- Job: join two folding blades to a drone's motor and drive them. 480 a year.
- Datum: rotor axis and the top face of the motor's lid.
- Lid: four M3 threads on a 31 mm circle. A shaft head, 15.95 mm across and 2.5 high, stands up in the middle.
- Blades: pivots 38 mm out on both sides. The root is 23 wide and 8 thick at the eye, with a 1 mm washer above and below and a wave washer that needs 0.7 mm.
- Pivot screw: 6 mm shoulder, 16 long, then 6 mm of M5 thread.
- A 3 mm plate closes the top, with M3 screws 22 mm out.
- Each blade folds about 94 degrees to either side and must stop there.
- Loads at 4,500 rpm: 2.5 kN pull from each blade, 153 N lift, 5 N m.

The pulls are high and the part should be light, so it is milled from 7075-T6.

A 3 mm base with a 39 mm disc sits on the lid, and a 16 mm bore centres it on the shaft head. The torque puts 5,000 / 15.5 / 4 = 81 N on each screw.

At the pivots the hub rises to 8.5 mm. The posts are 19.2 mm high, which leaves 10.7 mm under the top plate: 8 for the eye, 2 for washers and 0.7 for the wave washer.

The pivot hole is 6.02 mm wide for its top 2.3 mm, and M5 below. The shoulder so carries the pull and the thread has no shear. This seat takes about 1.35 kN: 1,350 / (6 x 2.3) = 98 MPa.

The 8 x 16 mm posts also stop the folding blades. Each has an M3 thread, 8.5 mm deep, for the top plate.

The model, in build123d:

```python
"""Hub."""

import math
from build123d import *

Z = Vector(0, 0, 1)
SIDES = (1, -1)
PITCH = {2.5: 0.45, 3: 0.5, 4: 0.7, 5: 0.8}  # ISO 261, coarse
CLEAR = {2.5: 2.9, 3: 3.4, 4: 4.5, 5: 5.5}  # ISO 273, medium
SHAFT_HEAD_D = 16
HUB_PCD, HUB_DISC_D, HUB_W, HUB_BASE, HUB_PAD, HUB_H, HUB_PLATE_T = 31, 39, 24, 3, 8.5, 19.2, 3
PIVOT_X, PIVOT_D, POST_X, POST_SIZE = 38, 6, 22, (8, 16)
PIVOT_L = 16
PIVOT_PLAY = 0.02


def outline(points, plane=Plane.XY, radius=0):
    with BuildSketch(plane) as sketch:
        with BuildLine():
            Polyline(*points, close=True)
        make_face()
        if radius:
            fillet(sketch.vertices(), radius)
    return sketch.sketch


def polar(r, angle, across=0):
    c, s = math.cos(math.radians(angle)), math.sin(math.radians(angle))
    return r * c - across * s, r * s + across * c


def bolt_circle(pcd):
    return [polar(pcd / 2, angle) for angle in (45, 135, 225, 315)]


def boss(at, along, d, length, mode=Mode.ADD):
    with Locations(Plane(at, z_dir=along)):
        Cylinder(d / 2, length, align=(Align.CENTER, Align.CENTER, Align.MIN), mode=mode)


def hole(at, along, d, depth):
    boss(at, along, d, depth, Mode.SUBTRACT)


def tapped(at, along, size, depth):
    """A blind thread, with its core hole three pitches deeper."""
    hole(at, along, size, depth)
    hole(at, along, size - PITCH[size], depth + 3 * PITCH[size])


def block(xs, ys, zs, radius=0, mode=Mode.ADD):
    """A box between limits, its upright edges rounded."""
    corners = [(xs[0], ys[0]), (xs[1], ys[0]), (xs[1], ys[1]), (xs[0], ys[1])]
    extrude(outline(corners, Plane.XY.offset(min(zs)), radius), abs(zs[1] - zs[0]), dir=Z, mode=mode)


def span(width, middle=0):
    return middle - width / 2, middle + width / 2


PIVOT_SEAT = HUB_H + HUB_PLATE_T - PIVOT_L

with BuildPart() as part:
    with BuildSketch() as plan:
        SlotCenterToCenter(2 * PIVOT_X, HUB_W)
        Circle(HUB_DISC_D / 2)
        fillet([v for v in plan.vertices() if abs(v.X) < HUB_DISC_D / 2], 6)
    extrude(amount=HUB_BASE)
    for s in SIDES:
        with BuildSketch():
            SlotCenterToCenter(2 * PIVOT_X, HUB_W)
            with Locations((s * (POST_X - POST_SIZE[0] / 2 + HUB_W), 0)):
                Rectangle(2 * HUB_W, 2 * HUB_W, mode=Mode.INTERSECT)
        extrude(amount=HUB_PAD)
        block(span(POST_SIZE[0], s * POST_X), span(POST_SIZE[1]), (0, HUB_H), 1)  # the posts are the blades' folding stops
        hole((s * PIVOT_X, 0, 0), Z, 5, HUB_PAD)
        hole((s * PIVOT_X, 0, PIVOT_SEAT), Z, PIVOT_D + PIVOT_PLAY, HUB_PAD)
        tapped((s * POST_X, 0, HUB_H), -Z, 3, 8.5)
    hole((0, 0, 0), Z, SHAFT_HEAD_D, HUB_BASE)
    for x, y in bolt_circle(HUB_PCD):
        hole((x, y, 0), Z, CLEAR[3], HUB_BASE)

result = part.part
```
